- Job: one side of a parallelogram that keeps a robot's wrist level. It joins a rocker at the elbow to the wrist.
- The two pins are parallel and 1,400 mm apart. Datum: the plane midway between the rocker's boss face, at +40 mm, and the wrist's boss face, at -40 mm.
- Each pin stands out of its boss toward the link, so the two ends are loaded from opposite sides.
- On each pin: a seal 45 x 62 x 8, then two taper roller bearings 35 x 72 x 18.25. The backs of their outer rings lie 17 and 69.5 mm from the boss.
- A cap of 100 mm closes each end. It has a 72 mm spigot, 5 long, and six M6 screws on an 86 circle.
- Load: tension of 3.5 kN from the payload, and 57 kN when an end stop is hit.
- Dust. 150 a year.

The load is a straight pull, so the link is straight too. I cast it in ductile iron, parted in its middle plane. The shank is 62 mm high and 44 thick, with five pockets in each side that leave a 16 mm web and ribs between them. The weakest section, through a pocket and its drain hole, has about 1,680 mm², so 57 kN give 34 MPa. The shank flows into each eye with a 200 mm radius.

The eyes are 70 mm wide, which leaves 5 mm to each boss. One bore of 72 mm, 58 deep, is cut from the cap's side and takes both bearings, so they share an axis. It stops at a shoulder for the first bearing's outer ring; the seal sits beyond. The 41 mm next to the cap are a sliding fit, because the second bearing's outer ring must follow the shims under the cap. As the pins come from opposite sides, one eye is bored from the front and the other from the back.

The part in CadQuery (millimetres):

```python
"""Upper link. The brief's datum plane is z = 165 here, and +z points to the rocker's boss. The rocker's pin is at x = 0, the wrist's at x = 1400."""

import math
import cadquery as cq

FOREARM = 1400
DRAFT = 1.5  # degrees
LEAD = 1  # lead-in chamfer of a bore
CAST_BREAK = 1

BEARING_OUTSIDE = 72  # taper roller bearing 30207, ISO 355
PRESSED, SLIDING = -0.04, 0.02  # N7 for a cup that lies against a shoulder, H7 for one that is set by shims
CUP_SEAT = BEARING_OUTSIDE + PRESSED
SEAL_OD = 62
EYE = (130, 200)  # levels of the link eyes
EYE_R, EYE_BORE_DEPTH, EYE_SLIDE_DEPTH = 53, 58, 41
CAP_PCD = 86

LINK_PARTING = sum(EYE) / 2
LINK_SHANK, UPPER_LINK_H, UPPER_POCKET, UPPER_POCKET_PITCH = 22, 62, (215, 36), 245


def upper_shank():
    """The shank, with a round end at either eye and a hollow blend to the waist."""
    end_r, blend, blend_x = 48, 200, 112
    waist = UPPER_LINK_H / 2
    neck = waist + blend
    normal = math.atan2(neck, blend_x) + math.acos((end_r + blend) / math.hypot(blend_x, neck))
    px, py = end_r * math.cos(normal), end_r * math.sin(normal)
    qx, qy = blend_x - blend * math.cos(normal), neck - blend * math.sin(normal)
    half = (
        cq.Workplane("XY", origin=(0, 0, LINK_PARTING))
        .moveTo(px, py)
        .threePointArc((-end_r, 0), (px, -py))
        .lineTo(qx, -qy)
        .tangentArcPoint((blend_x, -waist), relative=False)
        .lineTo(FOREARM - blend_x, -waist)
        .tangentArcPoint((FOREARM - qx, -qy), relative=False)
        .lineTo(FOREARM - px, -py)
        .threePointArc((FOREARM + end_r, 0), (FOREARM - px, py))
        .lineTo(FOREARM - qx, qy)
        .tangentArcPoint((FOREARM - blend_x, waist), relative=False)
        .lineTo(blend_x, waist)
        .tangentArcPoint((qx, qy), relative=False)
        .close()
        .extrude(LINK_SHANK, taper=DRAFT)
        .faces(">Z").edges().fillet(4)
    )
    return half.mirror("XY", (0, 0, LINK_PARTING), union=True)


def eye_boss():
    """A round boss, with draft from the parting to either end and broken edges."""
    lean = math.tan(math.radians(DRAFT))
    low, high = EYE
    end_r = EYE_R - (high - LINK_PARTING) * lean
    drop = CAST_BREAK / (1 - lean)  # the 45 degree break, measured down the drafted side
    side_r = end_r + drop * lean
    return (
        cq.Workplane("XZ")
        .polyline([
            (0, low), (end_r - CAST_BREAK, low), (side_r, low + drop), (EYE_R, LINK_PARTING),
            (side_r, high - drop), (end_r - CAST_BREAK, high), (0, high),
        ])
        .close()
        .revolve(360, (0, 0), (0, 1))
    )


def eye_cuts():
    """The bores and cap screws of a link eye, whose cap lies on top."""
    back, front = EYE
    seal_r, cup_r, slide_r = SEAL_OD / 2, CUP_SEAT / 2, (BEARING_OUTSIDE + SLIDING) / 2
    shoulder, slide_end = front - EYE_BORE_DEPTH, front - EYE_SLIDE_DEPTH
    bores = (
        cq.Workplane("XZ")
        .polyline([
            (0, back - 0.5), (seal_r + LEAD + 0.5, back - 0.5), (seal_r, back + LEAD), (seal_r, shoulder),
            (cup_r, shoulder), (cup_r, slide_end),  # bearing seat
            (slide_r, slide_end), (slide_r, front - LEAD),  # sliding seat
            (slide_r + LEAD + 0.5, front + 0.5), (0, front + 0.5),
        ])
        .close()
        .revolve(360, (0, 0), (0, 1))
    )
    # cap screws: M6, 15 deep
    screw = (
        cq.Workplane("XZ")
        .polyline([(0, 0.5), (3, 0.5), (3, -15), (2.5, -15), (2.5, -18), (0, -19.5)])
        .close()
        .revolve(360, (0, 0), (0, 1))
        .val()
    )
    screws = (
        cq.Workplane("XY", origin=(0, 0, front))
        .polarArray(CAP_PCD / 2, 30, 360, 6)
        .eachpoint(lambda loc: screw.moved(loc), True)
    )
    return bores, screws


# pockets on both sides of the web
pockets = (
    cq.Workplane("XY", origin=(FOREARM / 2, 0, LINK_PARTING - LINK_SHANK - 1))
    .rarray(UPPER_POCKET_PITCH, 1, 5, 1)
    .slot2D(*UPPER_POCKET)
    .extrude(LINK_SHANK + 1 - 8, taper=10)
    .faces(">Z").edges().fillet(5)
)

drains = (
    cq.Workplane("XY", origin=(FOREARM / 2, 0, LINK_PARTING))
    .pushPoints([(side * x, 0) for side in (1, -1) for x in (400, 580)])
    .circle(5 / 2)
    .extrude(9, both=True)
)

boss = eye_boss()
link = (
    upper_shank()
    .cut(pockets)
    .cut(pockets.mirror("XY", (0, 0, LINK_PARTING)))
    .union(boss)
    .union(boss.translate((FOREARM, 0, 0)))
    .cut(drains)
)

# the rocker's eye has its cap below, the wrist's above
for tool in eye_cuts():
    link = link.cut(tool.mirror("XY", (0, 0, LINK_PARTING)))
    link = link.cut(tool.translate((FOREARM, 0, 0)))

result = link
```
